The running surface of a small indoor caster wheel, moulded in place on a plastic centre. Dimensions are from the wheel's axis and middle plane.
- Centre: polypropylene rim, 22 mm wide, 32.5 mm in radius at the edges and 32.8 mm in the middle. Twelve lugs, 8 mm wide and 5 mm along the axis, reach 34 mm.
- Axle height above the floor: 37.5 mm.
- The fork's leg passes 12.5 mm from the middle plane.
- Load: 295 N on tiles and vinyl, at a walk and over 5 mm thresholds; quiet, no marks.
- Brake: a steel shoe waits 39 mm from the axis, then presses in with about 100 N. The tread must grip it and may not creep on the rim.
- 400,000 a year.

Grip and quiet call for rubber, and moulding it on the centre calls for one that melts: a thermoplastic elastomer, 80 Shore A. It is firm enough to roll easily, yet gives under the shoe, so that the shoe's edges can bite.

The tread is just under 5 mm thick and fills the space round all twelve lugs. Braking torque is therefore carried by shape as well as by the bond. Over the lugs' corners 3.3 mm of rubber remains, which leaves something to wear.

The outside is 75 mm across and crowned by 0.2 mm. The shoulders have 1.2 mm radii, which ease the edges as the wheel swivels. Released, the shoe clears the tread by 1.5 mm, and the flank clears the leg by the same amount. The mould parts at the inner shoulder, to keep flash off the running face.

The part in FreeCAD (millimetres):

```python
"""Tread."""

import math

import FreeCAD as App
import Part
from FreeCAD import Vector

WHEEL_R = 37.5
DRAFT = 1
WHEEL_W = 22
CROWNING = 0.2
SHOULDER_R = 1.2
SIDE, RIM_R, LEAN = WHEEL_W / 2, 32.5, 0.3
LUGS, LUG = 12, (3, 8, 5)

ORIGIN, X_AXIS, Z_AXIS = Vector(0, 0, 0), Vector(1, 0, 0), Vector(0, 0, 1)

# lugs that key the tread
x, y, h = LUG[0] / 2, LUG[1] / 2, LUG[2] / 2
inset = h * math.tan(math.radians(2 * DRAFT))
half = Part.makeWedge(
    -x, 0, -y, -y + inset, -x + inset,
    x, h, y, y - inset, x - inset,
)
lug = half.rotated(ORIGIN, X_AXIS, 90).fuse(half.rotated(ORIGIN, X_AXIS, -90))
lug = lug.translated(Vector(RIM_R, 0, 0))
lugs = [lug.rotated(ORIGIN, Z_AXIS, i * 360 / LUGS) for i in range(LUGS)]

top_in = Vector(RIM_R, 0, SIDE)
top_out = Vector(WHEEL_R - CROWNING, 0, SIDE)
bottom_out = Vector(WHEEL_R - CROWNING, 0, -SIDE)
bottom_in = Vector(RIM_R, 0, -SIDE)
middle_in = Vector(RIM_R + LEAN, 0, 0)
profile = Part.Wire([
    Part.LineSegment(top_in, top_out).toShape(),
    Part.Arc(top_out, Vector(WHEEL_R, 0, 0), bottom_out).toShape(),
    Part.LineSegment(bottom_out, bottom_in).toShape(),
    Part.LineSegment(bottom_in, middle_in).toShape(),
    Part.LineSegment(middle_in, top_in).toShape(),
])
tread = Part.Face(profile).revolve(ORIGIN, Z_AXIS, 360)
shoulders = [
    e for e in tread.Edges
    if isinstance(e.Curve, Part.Circle)
    and abs(e.Curve.Radius - (WHEEL_R - CROWNING)) < 1e-4
]
tread = tread.makeFillet(SHOULDER_R, shoulders)
tread = tread.cut(lugs)

result = tread
Part.show(result)
```
